Pairs of rubber-tyred wheels pull film through a packaging machine. In most pairs, one upright shaft is driven by a toothed belt and the other carries a hand knob. One shaft design must serve both places.

Heights are from the lower bearing's flange face.
- Flanged ball bearings, 8 mm bore and 5 mm long; the upper one's flange face is at 186.8 mm, facing the lower one
- A base plate lies at -9.1 mm and must not be touched
- Pulley or knob: 8 mm bore, 20 mm long, starting at 196.9 mm, held by a set screw
- Wheels: 10 mm bore, held by set screws; the most loaded is centred at 147.4 mm
- Torque 1.2 N m; 100 N sideways at the wheel, and 100 N of belt pull at 210.7 mm
- 1500 a year

The two bores suggest the shape: 10 mm between the bearings, 8 mm at both ends. The shoulders stand 186.8 mm apart and rest against the bearings, so the shaft locates itself without rings or collars. Wheels slide on over the thinner end.

The lower end stops 6.1 mm below its shoulder, through the bearing and 3 mm clear of the base plate. The upper end runs to 216.9 mm and fills the pulley or the knob, so one part serves both. Total length is 223 mm.

At the wheel, 100 N bends the 10 mm section with 3.3 N m, or 33 MPa. The belt pulls 21.4 mm above the upper bearing's middle and bends the 8 mm end with 2.1 N m, or 43 MPa; torque adds 12 MPa of shear. Free-cutting steel is strong enough, and at 1500 a year its quick turning counts. It is plated with zinc, both 8 mm ends masked over their whole length, as the upper bearing passes over the pulley's seat to reach its own.

The model, in CadQuery:

```python
"""Drive shaft. Of a nip's two, one carries the pulley and one a knob, to wind a jam out by hand.
Here z = 0 is the top of the base plate; the lower bearing's flange face is at z = 9.1."""

import cadquery as cq

NIP_T = 8
NIP_POST_H = 189

NIP_SHOULDER, NIP_PULLEY_Z = (NIP_T + 1.1, NIP_T + NIP_POST_H - 1.1), 2 * NIP_T + NIP_POST_H + 1
foot = 3
top = NIP_PULLEY_Z + 20

low, high = NIP_SHOULDER
shoulder = cq.Workplane("XY").workplane(offset=low).circle(5).extrude(high - low)

result = (
    cq.Workplane("XY")
    .workplane(offset=foot)
    .circle(4)
    .extrude(top - foot)
    .faces("<Z or >Z")
    .edges()
    .chamfer(0.5)
    .union(shoulder)
)
```
